Closes the gearbox that makes a toy puppy crouch and rise. Datum: the motor's axis on the joint with the case; x along the gear train, y up, z into the lid, in mm.

- Motor: 20.1 across, 15.1 over flats that face along x; face at z 9.4, with a 6.1 nose to 11.0; shaft to 14.9, with a 7.2 pinion on it from 11.4. It must be centred.
- Three 2 mm pins at x 12.2, 23.9 and 35.6, y 0, with tips at z 16.2, 13.4 and 11.2. Their 19 mm wheels reach z 13.9, 10.9 and 7.9.
- Crank at (46.7, −5.0): a 20 mm gear below, then a 6.4 journal from z 8.2 to 12.9 that bears 54 N. From 12.9 outward its arm sweeps a radius of 10.
- Two switches at x 40.9 and 52.5, y −19.3, tops at z −4.7, must stay on their pegs.
- A hip lever turns about (54.9, −19.3), underside at z 15.2. It must not drop out of its hub, and a motor lead there must keep off the crank.
- Three ST2.2 screws go into the case at (−11.5, −5.3), (60.5, −6.3) and (46.9, −25.5).
- 100,000 a year, indoors.

The crank's arm starts at z 12.9, so the lid has to stay under that near the crank, while the first wheel and the motor's shaft reach higher. I keep the lid flat at 12.7 and raise local domes over those two. It is an ABS moulding with side walls of 1.4 mm and a 1.5 mm top.

The crank's bearing is a boss 4.1 mm long, bored 6.5 mm at its outer end. Its mean pressure is 54 / (6.4 × 4.1) = 2.1 MPa; the overhung load makes it higher at the outer edge. So does the bore's draft: the bore is 0.14 mm wider at its inner end, so a new journal bears near the outer edge alone. If 1 mm carries it there, the pressure is 54 / (6.4 × 1) = 8.4 MPa, until the bore wears in. Small bosses take the pins' tips.

Three ribs reach down beside the motor, one at a flat and two at the round, each a close fit on the can. Two posts stand at its face. Two long fingers pass the joint and end 0.1 mm above the switches.

Outside, a curved wall round the hip's axis ends 0.2 mm under the lever. It keeps the lever in its hub and fences the motor's lead off the crank. Three screws hold the lid, through lugs with 1.6 mm under their heads.

The model, in CadQuery:

```python
"""Gearbox lid. The origin is the puppy's shoulder axis, on the joint with the case; the motor's axis lies at x 22.1, y 15.3."""

import math
import cadquery as cq


def spot(length, angle):
    return cq.Vector(length * math.cos(math.radians(angle)), length * math.sin(math.radians(angle)), 0)


WALL, THIN = 2, 1.5
DRAFT = 0.6
FIT = 0.1
PLAY = 0.2
CLEARANCE_HOLE = 2.4
RECESS = 4.5
SLEEVE = 7
SEAT = 1.6
HIP = cq.Vector(77, -4, 0)  # from the shoulder axis
HIP_FACE = 22
PIN_D = 2
PIN_BOSS = 4
MODULE = 0.5
SHIFT = 0.4
POSTURE_PINION = 12
BIG = 36
SMALL = 10
LAST = 38
FACE_WIDTH = 2.5
GEAR_STEP = 3
FIRST_GEAR = 2
MOTOR_D = 20.1
MOTOR_FLATS = 15.1
MOTOR_SHAFT = 5.5


def centres(pinion, wheel, shift=SHIFT):
    return MODULE * ((pinion + wheel) / 2 + shift)


CRANK_REACH = 16.5
CRANK_WAY = 120
CRANK_JOURNAL = 6.4
CRANK_Z = (8.2, 12.9)
CRANK = HIP + spot(CRANK_REACH, CRANK_WAY)
HUB_PLATE = 2.2
FLANGE_Z = -WALL - FIT - HUB_PLATE
LEVER_Z = FLANGE_Z - FIT - PLAY - HUB_PLATE
GEAR_LINE, BOX_MOTOR_Z, BOX_WALL = 15.3, 9.4, 1.4
BOX_HALF, BOX_DOME, BOX_GAP = 12.7, 15.7, 0.4
LAST_CENTRES = centres(SMALL, LAST) - FIT / 2  # closer, for the play of the crank's shaft
BOX_GEARS = [cq.Vector(CRANK.x - math.sqrt(LAST_CENTRES ** 2 - (GEAR_LINE - CRANK.y) ** 2) - k * centres(SMALL, BIG), GEAR_LINE, 0)
             for k in (2, 1, 0)]
BOX_MOTOR = BOX_GEARS[0] - cq.Vector(centres(POSTURE_PINION, BIG), 0, 0)
BOX_GEAR_Z = [BOX_MOTOR_Z + FIRST_GEAR - k * GEAR_STEP for k in range(4)]
BOX_PINS = (16.2, 13.4, 11.2)
BOX_BAY, BOX_SCREWS = (59.4, 80, -8), [(10.6, 10), (82.6, 9), (69, -10.2)]
MOTOR_RIBS = [(180, MOTOR_FLATS), (62, MOTOR_D), (-62, MOTOR_D)]  # they centre the can: direction, and the can's size there
HIP_GUARD = (4.7, 6.1, 75, 215)  # inner and outer radius about the hip, and its two ends
LEAF_SWITCH, LEAF_SWITCH_X, LEAF_SWITCH_Z = (4, 5, 5), 5.8, -9.7


def flat(at, z=0):
    at = cq.Vector(at)
    return cq.Vector(at.x, at.y, z)


def post(at, d, root, tip, draft=DRAFT):
    """A boss or core pin from z = root to z = tip, where it is d across."""
    plane, high = cq.Plane(flat(at, root), xDir=(0.8, 0.6, 0), normal=(0, 0, tip - root)), abs(tip - root)
    if draft:
        solid = cq.Solid.makeCone(d / 2 + high * math.tan(math.radians(draft)), d / 2, high)
    else:
        solid = cq.Solid.makeCylinder(d / 2, high)
    return cq.Workplane(obj=solid.moved(plane.location))


def rod(at, d, z0, z1):
    return post(at, d, z0, z1, 0)


def rib(a, b, thick, root, tip, draft=DRAFT):
    """A straight wall from a to b that rises from z = root to z = tip, where it has its sizes."""
    a, b, high = flat(a, root), flat(b, root), abs(tip - root)
    along, up = (b - a).normalized(), cq.Vector(0, 0, tip - root).normalized()
    grow, long = high * math.tan(math.radians(draft)), (b - a).Length
    plane = cq.Plane((a + b) * 0.5, xDir=along, normal=along.cross(up))
    return cq.Workplane(plane).wedge(long + 2 * grow, high, thick + 2 * grow, grow, grow, long + grow, thick + grow,
                                     centered=(True, False, True))


def block(x0, x1, y0, y1, root, tip, draft=DRAFT):
    return rib((min(x0, x1), (y0 + y1) / 2), (max(x0, x1), (y0 + y1) / 2), abs(y1 - y0), root, tip, draft)


def across(at, angle, half, near, far, root, tip, draft=DRAFT):
    """A wall square to the direction angle, between near and far along it."""
    middle, side = flat(at) + spot((near + far) / 2, angle), spot(half, angle + 90)
    return rib(middle - side, middle + side, far - near, root, tip, draft)


def ring_sector(at, inner, outer, first, last, z0, z1):
    """The prism between two radii and two directions."""
    ways = first, (first + last) / 2, last
    out = [(flat(at) + spot(outer, way)).toTuple()[:2] for way in ways]
    back = [(flat(at) + spot(inner, way)).toTuple()[:2] for way in ways[::-1]]
    return (cq.Workplane("XY", origin=(0, 0, z0))
            .moveTo(*out[0]).threePointArc(out[1], out[2])
            .lineTo(*back[0]).threePointArc(back[1], back[2])
            .close().extrude(z1 - z0))


def gear_room(teeth):
    return MODULE * (teeth + 2) + 2 * BOX_GAP


def motor_room(at, way, z0, z1, more=0.0, draft=DRAFT):
    """The section of a size 130 can, its flats facing way."""
    half = (MOTOR_FLATS + PLAY) / 2 + more
    return post(at, MOTOR_D + PLAY + 2 * more, z0, z1, draft).intersect(across(at, way, MOTOR_D, -half, half, z0, z1, draft))


def gearbox_body(more, top):
    """The room for the gears up to z = top, with a wall of the given thickness round it."""
    wheel, last = (gear_room(teeth) + 2 * more for teeth in (BIG, LAST))
    x0, x1, y0 = BOX_BAY
    return (rib((BOX_MOTOR.x, GEAR_LINE), BOX_GEARS[2], wheel + 0.1, 0, top)
            .union(post(BOX_GEARS[2], wheel - 0.1, 0, top))
            .union(post(CRANK, last, 0, top))
            .union(motor_room(BOX_MOTOR, 0, 0, top, more + 0.1))
            .union(block(x0 + BOX_WALL - more, x1 - BOX_WALL + more, y0 + BOX_WALL - more, CRANK.y + 4, 0, top)))


def hip_guard():
    """Keeps the hip's lever in its hub, and the wheel motor's lead off the crank."""
    return ring_sector(HIP, *HIP_GUARD, BOX_HALF - FIT, HIP_FACE + LEVER_Z - PLAY)


LEAF_SWITCHES = [cq.Vector(CRANK.x + way * LEAF_SWITCH_X, BOX_BAY[2] + BOX_WALL + LEAF_SWITCH[1] / 2 + FIT, 0) for way in (1, -1)]

wheel = gear_room(BIG)
lid = gearbox_body(BOX_WALL, BOX_HALF).union(hip_guard())
for at in BOX_SCREWS:
    lid = lid.union(rod(at, SLEEVE - 1, 0, SEAT))
lid = (lid.union(post(BOX_GEARS[0], wheel + 2 * BOX_WALL - 0.2, BOX_HALF, BOX_DOME))
       .union(post(BOX_MOTOR, 8 + 2 * BOX_WALL, BOX_HALF, BOX_DOME + 0.8)))
for at, top in zip(BOX_GEARS[:2], BOX_PINS):
    lid = lid.union(post(at, PIN_BOSS + 0.4, BOX_HALF, top + 1.2))

lid = (lid.cut(gearbox_body(0, BOX_HALF - THIN))
       .cut(post(BOX_GEARS[0], wheel - 0.2, 0, BOX_GEAR_Z[0] + FACE_WIDTH + PLAY))
       .cut(post(BOX_MOTOR, 8, 0, BOX_MOTOR_Z + MOTOR_SHAFT + 0.3)))

lid = (lid.union(post(BOX_GEARS[2], PIN_BOSS, BOX_HALF - THIN, BOX_GEAR_Z[2] + FACE_WIDTH + PLAY))
       .union(post(CRANK, CRANK_JOURNAL + 3, BOX_HALF - THIN, CRANK_Z[0] + 0.4)))
for way in (1, -1):
    lid = lid.union(post(BOX_MOTOR + cq.Vector(0, way * 7.5, 0), 3, BOX_HALF - THIN, BOX_MOTOR_Z))
for way, can in MOTOR_RIBS:
    lid = lid.union(across(BOX_MOTOR, way, 0.6, can / 2 + 0.02, can / 2 + THIN, BOX_HALF - THIN, BOX_MOTOR_Z - 5))

lid = lid.cut(post(CRANK, CRANK_JOURNAL + FIT, 0, BOX_HALF, 1))
for at in BOX_SCREWS:
    lid = lid.cut(rod(at, CLEARANCE_HOLE, 0, SEAT))
for at, top in zip(BOX_GEARS, BOX_PINS):
    lid = lid.cut(rod(at, PIN_D + FIT / 2, 0, top + FIT))

for at in LEAF_SWITCHES:  # a finger keeps each switch on its peg
    lid = lid.union(rib(at + cq.Vector(0, -1, 0), at + cq.Vector(0, 1.5, 0), THIN,
                        BOX_HALF - THIN, LEAF_SWITCH_Z + LEAF_SWITCH[2] + FIT))
for at in BOX_SCREWS:
    lid = lid.cut(post(at, RECESS, BOX_DOME, SEAT, 1))

result = lid
```
